We need 2,000 rear shields a year for a servo motor. The shield closes the housing, guides the shaft's rear bearing and carries the encoder. z is measured rearward from the motor's mounting face.

- Housing: end face z = 434, bore 170 mm, M8 threads at x ±78.5, y ±55. A 3 mm dowel at x 78, y -44 stands 4 mm out of the face.
- Bearing 30 x 72 x 19, from z = 431 to 450. It must slide, since the hot housing outgrows the shaft by up to 0.5 mm. A wave spring of 71 mm outside and 62 mm inside pushes it forward and needs 3 mm.
- Shaft tail: 24 mm diameter, to z = 466.
- Encoder housing: face z = 460, bore 70 mm, 9 mm deep; four 4.5 mm holes on a 104 mm circle, the first at 34° from x.
- Encoder's support: face z = 468, two M3 screws on a 59 mm circle at 79° and 259°.
- Bearing load 410 N, up to 120 °C. O-rings of 2 mm cord seal both joints; IP65.

Two spigots, a bearing seat and a hollow neck make a shape for gravity die casting in A356. It is turned on both sides, the second time on the finished front spigot, so that the encoder runs true to the bearing.

The bearing seat is 72.02 mm and ends at z = 453, which leaves the spring its 3 mm. At 120 °C the aluminium seat has grown about 0.07 mm more than the steel ring. A groove 75.4 mm across therefore holds an O-ring that keeps the ring from creeping, while it can still slide. The O-ring is too soft to centre it: under 410 N the ring lies against one side of the hot seat, about 0.045 mm off centre, which the rotor's air gap of 0.7 mm allows.

Both spigots carry O-ring grooves. Walls are about 6 mm, with ribs round the bearing boss and thicker ones where the M4 threads for the encoder housing go in. Outside, 24 gussets run from the neck to the rim. Four raised lugs give the M8 heads flat seats. A 52 mm bore clears the shaft's tail and the encoder's fixings.

CAD program (build123d, mm):

```python
"""Rear shield."""

import math
from build123d import *

BODY_END = 434
TIE_X = 78.5
TIE_Y = 55
TIE_D = 8
TIES = [(sx * TIE_X, sy * TIE_Y) for sx, sy in ((1, 1), (-1, 1), (-1, -1), (1, -1))]
TIE_CBORE_D = 15
DOWEL_X = 78
DOWEL_Y = -44
DOWEL_L = 10
DOWEL_IN = 6
DOWEL_LOOSE = 3.3
REAR_DOWEL = (DOWEL_X, DOWEL_Y)
SPIGOT_D = 169.92
SPIGOT_L = 9
SPIGOT_IN_R = 79
LEAD = 1  # lead-in chamfer of seats and spigots
GLAND_W = 2.65
GLAND_DEPTH = 1.5
GLAND_AT = 2
STOCK, DRAFT, ROOT_R = 1.5, 2, 1.5  # gravity die castings
PITCH = {3: 0.5, 4: 0.7, 5: 0.8, 8: 1.25, 10: 1.5}
TAP_DRILL = {3: 2.5, 4: 3.3, 5: 4.2, 8: 6.8, 10: 8.5}
CLEARANCE = {3: 3.4, 4: 4.5, 5: 5.5, 8: 9}
SHIELD_RIB_W = 6
REAR_R, REAR_RIM_Z, LUG_R, LUG_PAD = 93.5, 443, 10, 1.2
NECK_R, NECK_END, GUSSETS, GUSSET_W = 66, 460, 24, 4.2
REAR_WALL, REAR_BOSS_R, REAR_BORE, SCREW_BOSS_R = 6, 43, 52, 6
REAR_SEAT_D, SPRING_SEAT_Z = 72.02, 453
CREEP_GROOVE_D, CREEP_GROOVE_Z = 75.4, 439  # a greased O-ring keeps the outer ring from creeping in the hot seat
CAN_TURN = -11
CAN_R = 39.5
CAN_SCREW_PCD = 104
CAN_SPIGOT_D = 69.95
CAN_SPIGOT_L = 8
SUPPORT_PCD = 59


def polar(radius, angle):
    return radius * math.cos(math.radians(angle)), radius * math.sin(math.radians(angle))


def circle_of(pcd, count, start=0):
    return [polar(pcd / 2, start + 360 * k / count) for k in range(count)]


def lean(height, angle=DRAFT):
    """How far a drafted wall moves over this height."""
    return height * math.tan(math.radians(angle))


def half_section(points, plane=Plane.XZ):
    """A face through (radius, z) points, to be revolved; a third number rounds that corner."""
    with BuildSketch() as face:
        Polygon(*[p[:2] for p in points], align=None)
        for p in points:
            if len(p) == 3:
                fillet(face.vertices().sort_by_distance((*p[:2], 0))[0], p[2])
    return plane * face.sketch


def gland(diameter, face, way):
    """Profile points of the O-ring groove in a spigot that leaves a face along way, from the face outward."""
    r, floor = diameter / 2, round(diameter) / 2 - GLAND_DEPTH
    a, b = face + way * GLAND_AT, face + way * (GLAND_AT + GLAND_W)
    return [(r, a), (floor, a), (floor, b), (r, b)]


def spigot_cut(diameter, face, length, way):
    """What the lathe takes off round a spigot: shoulder, O-ring groove, lead-in and end face."""
    r, end, far = diameter / 2, face + way * length, 140
    return [(far, face), (r, face), *gland(diameter, face, way), (r, end - way * LEAD), (r - LEAD / 2, end), (r - 9, end), (r - 9, end + way * 4), (far, end + way * 4)]


def tapped(size, length):
    """A blind tapped hole below z = 0: the thread, and the drilled hole under it."""
    r, depth = TAP_DRILL[size] / 2, length + 2 * PITCH[size]
    with BuildPart() as hole:
        revolve(half_section([(0, 0), (size / 2, 0), (size / 2, -length), (r, -length), (r, -depth), (0, -depth - lean(r, 20))]), Axis.Z)
    return hole.part


def drilled(diameter, depth):
    with BuildPart() as hole:
        revolve(half_section([(0, 0), (diameter / 2, 0), (diameter / 2, -depth), (0, -depth - lean(diameter / 2, 20))]), Axis.Z)
    return hole.part


def facing(z, way):
    """The plane at z whose normal points along way, with its origin on the axis."""
    return Plane((0, 0, z), (1, 0, 0), (0, 0, way))


def drafted(plane, sketch, height, angle=DRAFT):
    """A sketch raised from a plane, with draft."""
    with BuildPart() as body:
        extrude(sketch, height, taper=angle)
    return plane * body.part


def inside_corners(part):
    """The edges at which two faces meet in a sharp, hollow corner."""
    sides = {}
    for face in part.faces():
        for edge in face.edges():
            sides.setdefault(edge, []).append(face.normal_at(edge @ 0.5))
    return [edge for edge, normals in sides.items() if normals[0].cross(normals[-1]).dot(edge % 0.5) < -0.2]


def spokes(plane, radii, count, start, width, height):
    """Radial ribs that stand on a plane between two radii."""
    with BuildSketch() as ribs:
        with PolarLocations(sum(radii) / 2, count, start):
            Rectangle(radii[1] - radii[0], width)
    return drafted(plane, ribs.sketch, height)


def rear_shield_casting():
    """As it leaves the die, which parts at the face that lies on the housing."""
    face, lip, back, nose = BODY_END - STOCK, BODY_END - SPIGOT_L - STOCK, NECK_END + STOCK, NECK_END + CAN_SPIGOT_L + STOCK
    spigot, pilot, seat, bore = SPIGOT_D / 2 + STOCK, CAN_SPIGOT_D / 2 + STOCK, REAR_SEAT_D / 2 - STOCK, REAR_BORE / 2 - STOCK
    web, floor, roof = REAR_RIM_Z - REAR_WALL, SPRING_SEAT_Z - STOCK, NECK_END - REAR_WALL
    neck = NECK_R - REAR_WALL
    with BuildPart() as gussets:
        add(spokes(facing(REAR_RIM_Z - 1, 1), (NECK_R - 2, REAR_R + 1), GUSSETS, 0, GUSSET_W, NECK_END - REAR_RIM_Z + 1))
        revolve(half_section([(0, web), (REAR_R - 1, web), (REAR_R - 1, REAR_RIM_Z), (NECK_R, NECK_END - 0.5), (0, NECK_END - 0.5)]), Axis.Z, mode=Mode.INTERSECT)
    with BuildPart() as casting:
        revolve(half_section([(bore - lean(nose - floor), floor), (seat - lean(floor - lip), floor, 2), (seat, lip), (REAR_BOSS_R - 1, lip), (REAR_BOSS_R - 1 + lean(roof - lip), roof, 3),
                              (neck - lean(roof - web), roof, 3), (neck, web, 3), (SPIGOT_IN_R - lean(web - lip), web, 3), (SPIGOT_IN_R, lip), (spigot, lip), (spigot + lean(face - lip), face),
                              (REAR_R, face), (REAR_R - lean(REAR_RIM_Z - face), REAR_RIM_Z), (NECK_R + lean(back - REAR_RIM_Z), REAR_RIM_Z, 1.5), (NECK_R, back),
                              (pilot + lean(nose - back), back), (pilot, nose), (bore, nose)]), Axis.Z)
        add(gussets.part)
        # Ribs round the bearing boss, and bosses for the encoder housing's screws
        add(spokes(facing(roof + 1, -1), (REAR_BOSS_R - 2, neck + 1), 4, -CAN_TURN, SHIELD_RIB_W, 16))
        add(spokes(facing(roof + 1, -1), (REAR_BOSS_R - 2, neck + 1), 4, 45 - CAN_TURN, 2 * SCREW_BOSS_R, 9))
        fillet(inside_corners(casting.part), ROOT_R)
        with BuildSketch(Plane.XY.offset(face)):
            with Locations(*TIES):
                Circle(LUG_R)
        extrude(amount=REAR_RIM_Z + LUG_PAD - face, taper=DRAFT)
    return casting.part


seat, lip, nose = REAR_SEAT_D / 2, BODY_END - SPIGOT_L, NECK_END + CAN_SPIGOT_L
with BuildPart() as shield:
    add(rear_shield_casting())
    revolve(half_section(spigot_cut(SPIGOT_D, BODY_END, SPIGOT_L, -1)), Axis.Z, mode=Mode.SUBTRACT)
    revolve(half_section(spigot_cut(CAN_SPIGOT_D, NECK_END, CAN_SPIGOT_L, 1)), Axis.Z, mode=Mode.SUBTRACT)
    # Floating bearing seat
    revolve(half_section([(0, lip - 5), (NECK_R, lip - 5), (NECK_R, lip), (seat + LEAD, lip), (seat, lip + LEAD), (seat, SPRING_SEAT_Z), (REAR_BORE / 2, SPRING_SEAT_Z),
                          (REAR_BORE / 2, nose), (CAN_R, nose), (CAN_R, nose + 5), (0, nose + 5)]), Axis.Z, mode=Mode.SUBTRACT)
    with Locations((0, 0, CREEP_GROOVE_Z)):
        Cylinder(CREEP_GROOVE_D / 2, GLAND_W, mode=Mode.SUBTRACT)
    with Locations(*[(x, y, REAR_RIM_Z + LUG_PAD) for x, y in TIES]):
        CounterBoreHole(CLEARANCE[TIE_D] / 2, TIE_CBORE_D / 2, LUG_PAD)
    with Locations(*[(x, y, NECK_END) for x, y in circle_of(CAN_SCREW_PCD, 4, 45 + CAN_TURN)]):
        add(tapped(4, 9), mode=Mode.SUBTRACT)
    with Locations(*[(x, y, nose) for x, y in circle_of(SUPPORT_PCD, 2, 90 + CAN_TURN)]):
        add(tapped(3, 7), mode=Mode.SUBTRACT)
    with Locations(Pos(*REAR_DOWEL, BODY_END) * Rot(X=180)):
        add(drilled(DOWEL_LOOSE, DOWEL_L - DOWEL_IN + 1), mode=Mode.SUBTRACT)

result = shield.part
```
